This piece (50,000 a year) closes the top, the fan side and the upper connector end of a mains supply that slides into a bay, so nothing may stand outside 96 x 41 mm; measure x from the latch side, y from the connector end, z from the underside. Below it is a steel base, whose latch-side wall (x 0–1) ends at z 40.2 with a key rising to 41 at y 6.5–19.5, and whose other wall has its outer face at x 95.2; M3 countersunk screws go in at (6, 28), (6, 223), (8.5, 293.7) and, from the side, at y 292.5, z 28.3. A 40 mm fan, 56 long, fills x 55–95, y 0.8–56.8 and z 1–41, with 4 mm screws at (59, 37), (91, 5) and (91, 37) in x and z; the connector below reaches z 17, warm air must leave through the side beyond y 260, radio noise must stay in, and a 50.5 x 77 mm label on top must not rub.

The fan reaches the full height, so no sheet can pass over it. I notch the top there and hold the fan by three ears at its face, one on the lip and two on a flange from the side, around a 38 mm opening. Two tabs stand 0.5 mm behind it.

The rest is one piece of 0.8 mm galvanised DX51D from a progressive die, with no seam across it to leak noise. It laps the base on the fan side. On the latch side it lies on the wall's edge, notched for the key with 0.3 mm at each end. A lip comes down to z 21 above the connector.

The side vent has 44 hexagons, 3.15 mm across flats at 4 mm pitch: small enough to hold back noise, with webs of 0.85 mm, about the sheet's thickness. The label lies in a seat pressed 0.4 mm deep with 1.2 mm of margin, so it stays below the surface. Screw holes are countersunk for flush heads.

The model, in FreeCAD:

```python
"""Cover."""

import math
import FreeCAD as App
import Part
from FreeCAD import Vector

W, L, H = 96, 300, 41
THIN, THICK = 0.8, 1.0  # sheet of the cover; of the base
SKIRT, LIP = 1, 21  # lower edges of the cover's wall and of its rear lip
CEILING = H - THIN
SHOULDER = H - 2 * THIN
SEAM_KEY = (6.5, 19.5)
LABEL_AT, LABEL, SEAT_MARGIN, SEAT_DEEP = (64.7, 155.7), (50.5, 77), 1.2, 0.4  # the rating label and its pressed seat
SEAT = [size + 2 * SEAT_MARGIN for size in LABEL]
COVER_SCREWS, FRONT_SCREW, SIDE_SCREW = [(6, 28), (6, 223)], (8.5, 293.7), (292.5, 28.3)
HEAD, HEAD_HOLE = 5.5, 4.4  # undercut countersunk screws
HEX, HEX_PITCH, HEX_ROW = 3.15, 4, 3.45
VENT_AT = (264, 32)
FAN = 40
FAN_LONG = 56
FAN_BORE = 38
FAN_PITCH = 32
FAN_X, FAN_Z, FAN_END = 75, THICK + FAN / 2, THIN + FAN_LONG
FAN_SCREWS = [(FAN_X + i * FAN_PITCH / 2, FAN_Z + k * FAN_PITCH / 2) for i, k in ((-1, -1), (-1, 1), (1, -1), (1, 1))]
NOTCH_X, NOTCH_Y, FAN_EAR, FAN_STOP = 54.7, 59, 8, FAN_END + 0.5
X, Y, Z = Vector(1, 0, 0), Vector(0, 1, 0), Vector(0, 0, 1)


def block(xs, ys, zs):
    size = [b - a for a, b in (xs, ys, zs)]
    return Part.makeBox(*size, Vector(xs[0], ys[0], zs[0]))


def plate(axis, at, t, corners):
    """An outline, t thick from at along the axis. A third number rounds its corner."""
    u_dir, v_dir, normal = {"x": (Y, Z, X), "y": (X, Z, Y), "z": (X, Y, Z)}[axis]
    points = [u_dir * c[0] + v_dir * c[1] + normal * at for c in corners]
    sheet = Part.Face(Part.makePolygon(points + points[:1])).extrude(normal * t)
    for u, v, r in (c for c in corners if len(c) == 3):
        corner = u_dir * u + v_dir * v + normal * (at + t / 2)
        edge = min(sheet.Edges, key=lambda e: e.CenterOfMass.distanceToPoint(corner))
        sheet = sheet.makeFillet(r, [edge])
    return sheet


def bend(start, way, length, out, other, t):
    """A right-angle bend whose axis runs from start along way; out and other point from the axis to its two sheets."""
    inner, outer = start + out * t, start + out * (2 * t)
    along = way * length
    section = Part.Face(Part.makePolygon([inner, outer, outer + along, inner + along, inner]))
    return section.revolve(start, out.cross(other), 90)


def countersunk_hole(at, way):
    """Screw hole that goes in from at along way."""
    head = Part.makeCone(HEAD / 2, HEAD_HOLE / 2, (HEAD - HEAD_HOLE) / 2, at, way)
    return Part.makeCylinder(HEAD_HOLE / 2, THICK, at, way).fuse(head)


def make_cover():
    """Top, fan-side wall and rear lip; on the latch side its edge lies on the base's wall."""
    edge, drop, ear, clear = 2 * THIN, SHOULDER, FAN_X - FAN / 2 + FAN_EAR, THICK + 0.1
    cover = plate("z", CEILING, THIN, [(0, 2.2), (clear, 2.2), (clear, edge), (NOTCH_X, edge), (NOTCH_X, 45.4), (NOTCH_X - 0.8, 46.2), (NOTCH_X - 0.8, NOTCH_Y),
                                       (67, NOTCH_Y), (67, FAN_STOP), (83, FAN_STOP), (83, NOTCH_Y), (W - edge, NOTCH_Y), (W - edge, L), (0, L, 1)])
    cover = cover.cut(block((0, clear), (SEAM_KEY[0] - 0.3, SEAM_KEY[1] + 0.3), (CEILING, H)))

    # Seat of the rating label
    dx, dy = [size / 2 + SEAT_DEEP for size in SEAT]
    seat = plate("z", CEILING - SEAT_DEEP, THIN, [(LABEL_AT[0] + i * dx, LABEL_AT[1] + k * dy, 1 + SEAT_DEEP) for i, k in ((-1, -1), (1, -1), (1, 1), (-1, 1))])
    seat = seat.makeChamfer(SEAT_DEEP, [e for e in seat.Edges if e.CenterOfMass.z < CEILING - SEAT_DEEP / 2])
    cover = cover.fuse(seat).cut(seat.translated(Vector(0, 0, THIN)))

    cover = cover.fuse(bend(Vector(W - edge, NOTCH_Y, drop), Y, L - NOTCH_Y, X, Z, THIN))
    cover = cover.fuse(plate("x", W - THIN, THIN, [(edge, SKIRT), (L, SKIRT), (L, drop), (NOTCH_Y, drop), (NOTCH_Y, drop - 0.6), (49.6, drop - 0.6), (49.6, H, 1), (edge, H)]))

    # Lip above the connector, with an ear for the fan
    cover = cover.fuse(bend(Vector(clear, edge, drop), X, NOTCH_X - clear, -Y, Z, THIN))
    cover = cover.fuse(plate("y", 0, THIN, [(clear, LIP), (ear, LIP), (ear, H, 1), (NOTCH_X + 1, H), (NOTCH_X + 1, drop - 0.4), (NOTCH_X, drop - 0.4), (NOTCH_X, drop), (clear, drop)]))

    # Flange with the two outer ears, and two tabs behind the fan
    cover = cover.fuse(bend(Vector(W - edge, edge, SKIRT), Z, H - SKIRT, X, -Y, THIN))
    cover = cover.fuse(plate("y", 0, THIN, [(2 * FAN_X - ear, SKIRT, 1), (W - edge, SKIRT), (W - edge, H), (2 * FAN_X - ear, H, 1)]))
    for xs in ((55.7, 65.3), (84.8, 93.2)):
        cover = cover.fuse(block(xs, (FAN_STOP + edge, NOTCH_Y), (CEILING, H)))
        cover = cover.fuse(bend(Vector(xs[0], FAN_STOP + edge, drop), X, xs[1] - xs[0], -Y, Z, THIN))
        cover = cover.fuse(block(xs, (FAN_STOP, FAN_STOP + THIN), (H - FAN_EAR, drop)))
    fan_opening = Part.makeCylinder(FAN_BORE / 2, NOTCH_Y + 1, Vector(FAN_X, -1, FAN_Z), Y)
    cover = cover.cut(fan_opening).fuse(block((W - 3, W - edge), (0, THIN), (SKIRT, H)))

    screws = [(Vector(x, 0, z), Y) for x, z in FAN_SCREWS[1:]]
    screws += [(Vector(x, y, H), -Z) for x, y in [*COVER_SCREWS, FRONT_SCREW]]
    screws.append((Vector(W, *SIDE_SCREW), -X))
    for at, way in screws:
        cover = cover.cut(countersunk_hole(at, way))

    # Vent, its rows running down the wall
    radius = HEX / 2 / math.cos(math.radians(30))
    angles = [math.radians(60 * k) for k in range(6)]
    vent = []
    for row in range(8):
        for i in range(5 + row % 2):
            y = VENT_AT[0] + HEX_PITCH * (i + (row + 1) % 2 / 2)
            z = VENT_AT[1] - HEX_ROW * row
            vent.append(plate("x", W - THIN, THIN, [(y + radius * math.sin(a), z + radius * math.cos(a)) for a in angles]))
    return cover.cut(vent).removeSplitter()


result = make_cover()
Part.show(result)
```
